Three spur gears run in oil inside one cheek of a robot's wrist. The cheek is open on its outer side; this part closes it and also carries the middle gear. Datum: the first gear's axis at (0, 0), with the cheek's flat face as zero height.

- The cheek's edge is an 82 mm radius about the datum, which runs into two 28 mm corners at (128, ±26). The part should end flush with it.
- An O-ring lies in the cheek's face, in a loop of 58 mm radius about (0, 0) and 39 mm about (104, 0).
- The middle gear's stud stands at (52, 0), true to 0.1 mm. Its end is 12 mm across and enters 1.7 mm; a spacer ring round it, 17 mm across, ends level with the face and bears on this part. An M6 screw comes through the stud from inside and reaches 9 mm past the face.
- That gear pushes sideways with up to 1.2 kN, 11 mm below the face.
- The other shafts end 1 mm below the face.
- No oil may leak. 60 a year.

The O-ring needs a flat face and the stud a firm, exact seat, so I mill the cover from 15 mm plate in 6061-T6, which keeps the wrist light.

The thickness comes from the stud's screw. A recess 2 mm deep takes the stud's end with 0.03 mm of play, and below it an M6 hole is drilled to 12.2 mm. It ends blind, so oil can't follow the thread out. The stud's end stays 0.3 mm short of the recess's floor, so the screw clamps the spacer ring against the flat face round it. The side load makes 1.2 kN × 11 mm = 13 Nm, which the clamped stud passes into the plate through that ring.

Two 6 mm dowels in the cheek, at (37, ±61), enter 6.1 mm holes and fix the gear's centre. Eight M6 screws stand outside the O-ring's loop, so none needs a seal of its own. Their heads sink into 6 mm counterbores.

Nothing stands proud on the inside, where the shafts are only 1 mm away. The outer edge has a 3 mm chamfer.

CAD program (CadQuery, mm):

```python
"""Gear cover."""

import math
import cadquery as cq

HUB_PLAY = 0.03
PITCH = {6: 1}
CLEAR = {6: 6.6}
CROSS_X = 104
COVER_OUTLINE = [(0, 0, 82), (128, -26, 28), (128, 26, 28)]
COVER_SCREWS = [(x, s * z) for x, z in ((-58, 38), (2, 69), (72, 53), (138, 34)) for s in (-1, 1)]
COVER_DOWELS = [(37, s * 61) for s in (-1, 1)]
B6001 = (12, 28, 8)
COVER_T = 15
COVER_CHAMFER = 3


def belt(circles):
    """The outline of a belt laid anticlockwise round circles (u, v, radius)."""
    pairs = list(zip(circles, circles[1:] + circles[:1]))
    normals = [math.atan2(b[1] - a[1], b[0] - a[0]) - math.acos((a[2] - b[2]) / math.dist(a[:2], b[:2])) for a, b in pairs]

    def at(c, n):
        return c[0] + c[2] * math.cos(n), c[1] + c[2] * math.sin(n)

    outline = cq.Workplane("XY").moveTo(*at(circles[0], normals[-1]))
    for k, (a, b) in enumerate(pairs):
        sweep_angle = (normals[k] - normals[k - 1]) % (2 * math.pi)
        outline = (
            outline.threePointArc(at(a, normals[k - 1] + sweep_angle / 2), at(a, normals[k]))
            .lineTo(*at(b, normals[k]))
        )
    return outline.close()


def drilled(points):
    """A round cutter that enters from below, from its (radius, height) profile."""
    return cq.Workplane("XZ").polyline(points).close().revolve(360, (0, 0), (0, 1))


cover = belt(COVER_OUTLINE).extrude(COVER_T).faces(">Z").edges().chamfer(COVER_CHAMFER)

cover = (
    cover.faces(">Z").workplane(origin=(0, 0, COVER_T))
    .pushPoints(COVER_SCREWS)
    .cboreHole(CLEAR[6], 11.5, 6)
)

# The hub seat, with a tapped M6 hole in its floor
seat_r, seat_depth = (B6001[0] + HUB_PLAY) / 2, 2
thread_r, core_r = 6 / 2, (6 - PITCH[6]) / 2
hub = drilled([
    (0, 0),
    (seat_r, 0),
    (seat_r, seat_depth),
    (thread_r, seat_depth),
    (thread_r, seat_depth + 8.6),
    (core_r, seat_depth + 8.6),
    (core_r, seat_depth + 10.2),
    (0, seat_depth + 10.2 + 0.6 * core_r),
])
cover = cover.cut(hub.translate((CROSS_X / 2, 0, 0)))

dowel_r = 6.1 / 2
dowel = drilled([(0, 0), (dowel_r, 0), (dowel_r, 8), (0, 8 + 0.6 * dowel_r)])
for x, y in COVER_DOWELS:
    cover = cover.cut(dowel.translate((x, y, 0)))

result = cover
```
